- Rear leg of a 5 g toy insect that is shaken by a small motor; the leg must act as a spring.
- Datum: the point where the leg turns out of the body, 7.5 mm above the floor. The body stands 6° nose down.
- Above the datum: an upright hole, 0.66 mm across. It opens into a bay whose floor is 4.05 mm up and which runs 2.7 mm away from the leg's heading. A lid closes it 4.9 mm up.
- Outward: a slot 0.8 mm wide, heading 24° off straight back, its roof rising 4°.
- The foot must show behind the tail, which ends 15.2 mm behind the datum.
- Load: up to 0.26 N at the foot; a 20 N tug must not pull the leg out.
- No thicker than 1 mm, black. The tip shouldn't scrape the table.
- 1,000,000 a year, for left and right.

A thin leg that springs and survives tugging points to spring steel wire, bent on a wire former and painted black. At 0.6 mm it fits the hole with room for paint.

The root goes up through the hole, and its end is clinched over in the bay, reaching 2.4 mm sideways, so a tug has to straighten a 1.2 mm bend: 0.036 x 1,800 / 1.2 = 54 N, before friction. The wire's top stays 0.25 mm under the lid, which leaves room for springback.

The thigh runs 11.5 mm at the slot's 4°. A shin sloping at 55° goes down to the floor, and a 2.2 mm foot follows. The total reach of 20.6 mm puts the foot 18.8 mm behind the datum, past the tail. Because the body is pitched, the foot rises slightly and the bend touches the table, not the cut end.

At 0.26 N on the lower bend, 18.4 mm out, the leg gives about 0.26 x 18.4³ / (3 x 1,270) = 0.4 mm. All bends lie in one plane, so one piece serves both sides.

CAD program (build123d, mm):

```python
"""Rear leg."""

from math import cos, hypot, radians, sin
from build123d import *

PITCH = 6  # the toy stands nose down
RIDE = 9.6  # height over the floor of the body's origin: at the nose, in the plane of the lid's underside
LEGS = {"front": (5.5, 12.6, 5.8, 33, 6.2, 2, 2.5, 9),
        "middle": (5.5, 19.7, 5.4, 74, 7.6, 9, 2.4, 10),
        "rear": (5.15, 26.8, 5.1, 156, 11.5, 4, 2.2, 0)}
LEG_D, LEG_BEND, SHIN_SLOPE = 0.6, 1.2, 55
LEG_SINK = 0.2  # the thigh starts this far above the bottom of the boss that holds the leg
CLINCH_L, BAY_Z = 2.4, -0.85  # the bay leaves room for springback under the lid
TIP_CHAMFER = 0.1


def leg_root(leg):
    """From the thigh up to the clinched end."""
    return LEGS[leg][2] - LEG_SINK + BAY_Z + LEG_D / 2


def leg_runs(leg):
    """Clinched end, root, thigh, shin and foot as (length between corners, angle over level). The shin is as long as it takes to reach the floor."""
    _, y, depth, heading, thigh, rise, foot, foot_rise = LEGS[leg]
    out, up = -cos(radians(heading)) * sin(radians(PITCH)), cos(radians(PITCH))

    def climb(angle):
        return out * cos(radians(angle)) + up * sin(radians(angle))

    knee = RIDE + y * sin(radians(PITCH)) + (LEG_SINK - depth) * up + thigh * climb(rise)
    heel = LEG_BEND * (climb(90 + (foot_rise - SHIN_SLOPE) / 2) / cos(radians(foot_rise + SHIN_SLOPE) / 2) - hypot(out, up))
    shin = (LEG_D / 2 - heel - knee) / climb(-SHIN_SLOPE)
    return [(CLINCH_L, 0), (leg_root(leg), -90), (thigh, rise), (shin, -SHIN_SLOPE), (foot, foot_rise)]


start = (-CLINCH_L, leg_root("rear"))
runs = leg_runs("rear")

corners = [start]
for length, angle in runs:
    corners.append((corners[-1][0] + length * cos(radians(angle)), corners[-1][1] + length * sin(radians(angle))))
with BuildPart() as wire:
    with BuildLine(Plane.XZ) as path:
        FilletPolyline(*corners, radius=LEG_BEND)
    with BuildSketch(Plane(path.line @ 0, z_dir=path.line % 0)):
        Circle(LEG_D / 2)
    sweep()
    chamfer(wire.faces().filter_by(GeomType.PLANE).edges(), TIP_CHAMFER)

result = wire.part
```
